Three of these pins locate a wafer pod on a load port. The pod weighs 9 kg, has grooves with 90° flanks, and is set down by hand many times a day. Position must not drift with wear.

The nose follows SEMI E57. Above the dock plate's top face it is 12 mm across and 13 mm high, with an R15 shoulder blended R2 into the side. A groove resting on it has its apex 14.5 mm up.

The dock plate is aluminium, 10 mm thick. Each place has a bore of 15 mm, 2 mm deep, with an M6 thread through the rest. The pin must be replaceable with a tool from below, without marking the nose, and may not stand out under the plate. It is wiped with isopropanol. Annual need: 360.

Wear on the nose decides the material. Stainless 440C can be hardened and withstands wiping. The pin is turned, then the nose is induction hardened and ground.

The R15 shoulder touches a flank at the same place as a 12 mm ball centred 6 mm up: 6 + 6 x √2 = 14.5 mm to the apex. Its larger radius presses less hard on the pod than that ball would.

Position comes from a collar, not from the thread. It is 14.96 mm across and 2 mm high, fills the bore and ends flush with the plate. Behind it, a 2 mm undercut lets the collar seat fully, and 6 mm of M6 thread follows.

The thread ends flush with the plate's underside. A 3 mm hexagon socket is broached there, so the key never touches the nose.

CAD program (CadQuery, mm):

```python
"""Kinematic pin. SEMI E57. Its collar centres it in the dock plate; a key tightens it from below. Stock is what the nose has before grinding."""

from math import cos, hypot, radians, sin, sqrt
import cadquery as cq

SLIP = 0.04
LEAD_IN = 0.5
PIN_D = 12
PIN_H = 13
PIN_BALL_Z, PIN_SHOULDER, PIN_BLEND, GROOVE_FLANK = 6, 15, 2, 45  # the pins' nose, SEMI E57
DOCK_T = 10
PIN_COLLAR = 15
PIN_SUNK = 2
PIN_SCREW, PIN_RELIEF, PIN_KEY = 6, 2, 3  # thread, the round undercut behind it, hexagon socket


def polar(radius, angle):
    return radius * cos(radians(angle)), radius * sin(radians(angle))


stock = 0

# The shoulder meets the pod's groove where a ball of the pin's diameter would.
r = PIN_D / 2 + stock
top = PIN_H + stock
shoulder = PIN_SHOULDER + stock
blend = PIN_BLEND + stock
u, v = polar(PIN_D / 2 - PIN_SHOULDER, GROOVE_FLANK)
v += PIN_BALL_Z

# Centre of the blend, and where it runs into the shoulder
blend_r = r - blend
blend_z = v + sqrt((shoulder - blend) ** 2 - (blend_r - u) ** 2)
reach = shoulder / hypot(blend_r - u, blend_z - v)
blend_end = (u + reach * (blend_r - u), v + reach * (blend_z - v))
tip_r = u + sqrt(shoulder**2 - (top - v) ** 2)

screw_r = PIN_SCREW / 2
collar_r = (PIN_COLLAR - SLIP) / 2

pin = (
    cq.Workplane("XZ")
    .moveTo(0, -DOCK_T)
    .lineTo(screw_r - LEAD_IN, -DOCK_T)
    .lineTo(screw_r, -DOCK_T + LEAD_IN)
    .lineTo(screw_r, -PIN_SUNK - PIN_RELIEF)
    .threePointArc((screw_r - PIN_RELIEF / 2, -PIN_SUNK - PIN_RELIEF / 2), (screw_r, -PIN_SUNK))
    .lineTo(collar_r - LEAD_IN, -PIN_SUNK)
    .lineTo(collar_r, -PIN_SUNK + LEAD_IN)
    .lineTo(collar_r, 0)
    .lineTo(r, 0)
    .lineTo(r, blend_z)
    .tangentArcPoint(blend_end, relative=False)
    .tangentArcPoint((tip_r, top), relative=False)
    .lineTo(0, top)
    .close()
    .revolve(360, (0, 0, 0), (0, 1, 0))
)

# Hexagon socket with its pilot hole
bottom = cq.Workplane("XY", origin=(0, 0, -DOCK_T))
pin = pin.cut(bottom.circle(PIN_KEY / 2).extrude(PIN_KEY))
pin = pin.cut(bottom.polygon(6, PIN_KEY / cos(radians(30))).extrude(PIN_KEY - 1))

result = pin
```
